In a gearbox's first stage this gear takes power from a 13-tooth pinion and passes 34 Nm at 308 rpm to the shaft it sits on, in either direction and in oil. The pinion is right-hand, normal module 1, 20° pressure angle, 18° helix, profile shift +0.5, at 38 mm centres, for a ratio of 4.54:1. Starting from the face of the bearing cone that the gear is clamped against, the pinion's teeth span 4.25 to 24.25 mm, the shaft's locknut bears at 23 mm, and a fixed boss of 64 mm diameter ends 0.75 mm behind the cone face. The shaft seat is 22.01 mm with a 6 x 6 x 20 mm key standing 2.5 mm proud; yearly need 4,000.

The ratio gives 59 teeth, left hand. The two pitch radii add up to 37.85 mm, so a shift of -0.35 against the pinion's +0.5 makes up the 38 mm.

The teeth are 18 mm wide and lie wholly within the pinion's 20 mm. A 34 mm hub carries on 5 mm toward the bearing. It takes the nut's clamping force and holds the teeth 5.75 mm clear of the fixed boss.

I use 20MnCr5, hobbed and carburised, because the small mating pinion puts high pressure on the flanks. The bore is 22 mm, a light press on the seat, with a 6 mm keyway. The key carries 34 Nm / 11 mm = 3.1 kN on 14 x 2.5 mm of straight flank, or 88 MPa.

The model, in CadQuery:

```python
"""Helical wheel. z = 0 is the teeth's face toward the bearing; the bearing cone's face is at z = -5."""

from math import acos, atan, cos, degrees, pi, radians, sin, tan
import cadquery as cq

MODULE = 1
HELIX = 18
PRESSURE = 20
BACKLASH = 0.07
TOP_ADDENDUM = 1.4  # the pinion's tips are cut back to this, to keep a tough core under the case
WHEEL_TEETH, WHEEL_SHIFT, WHEEL_W, WHEEL_L, WHEEL_BORE, WHEEL_HUB_D = 59, -0.35, 18, 23, 22, 34
WHEEL_KEYWAY = (6, 2.8)


def keyway(bore, size, z0, z1):
    """A hub's keyway, on the +X side."""
    return (
        cq.Workplane("XY", origin=(0, 0, z0))
        .box(bore / 2 + size[1], size[0], z1 - z0, centered=(False, True, False))
    )


def involute(base, r):
    angle = acos(min(base / r, 1))
    return tan(angle) - angle


def gear_section(teeth, root, foot, tip, flank):
    """Flanks from foot to tip, and round roots. One tooth points along +X, its sides at the angles flank(side, r)."""
    def at(r, angle):
        return r * cos(angle), r * sin(angle)

    radii, pitch = [foot + (tip - foot) * (k / 6) ** 1.5 for k in range(7)], 2 * pi / teeth
    section = cq.Workplane("XY").moveTo(*at(foot, flank(-1, foot)))
    for middle in (k * pitch for k in range(teeth)):
        rise, fall = ([at(r, middle + flank(s, r)) for r in radii] for s in (-1, 1))
        section = (
            section
            .spline(rise[1:], includeCurrent=True)
            .threePointArc(at(tip, middle), fall[-1])
            .spline(fall[-2::-1], includeCurrent=True)
            .threePointArc(at(root, middle + pitch / 2), at(foot, middle + pitch + flank(-1, foot)))
        )
    return section.close()


def pitch_radius(teeth):
    return MODULE * teeth / 2 / cos(radians(HELIX))


def tip_diameter(teeth, shift):
    return 2 * (pitch_radius(teeth) + MODULE * min(1 + shift, TOP_ADDENDUM))


def helical_teeth(teeth, shift, width, hand):
    r, pressure = pitch_radius(teeth), atan(tan(radians(PRESSURE)) / cos(radians(HELIX)))
    base, root = r * cos(pressure), r + MODULE * (shift - 1.25)
    half = (pi / 2 + 2 * shift * tan(radians(PRESSURE)) - BACKLASH / MODULE) / teeth + involute(base, r)
    section = gear_section(teeth, root, root + 0.25 * MODULE, tip_diameter(teeth, shift) / 2, lambda side, r: side * (half - involute(base, r)))
    return section.twistExtrude(width, hand * helix_turn(teeth, width))


def helix_turn(teeth, length):
    return degrees(length * tan(radians(HELIX)) / pitch_radius(teeth))


hub = cq.Workplane("XY").circle(WHEEL_HUB_D / 2).extrude(WHEEL_W - WHEEL_L)

result = (
    helical_teeth(WHEEL_TEETH, WHEEL_SHIFT, WHEEL_W, -1)
    .union(hub)
    .faces("<Z").workplane(origin=(0, 0, 0)).hole(WHEEL_BORE)
    .faces("<Z").edges(cq.selectors.RadiusNthSelector(0)).chamfer(0.5)
    .cut(keyway(WHEEL_BORE, WHEEL_KEYWAY, WHEEL_W - WHEEL_L, WHEEL_W))
)
```
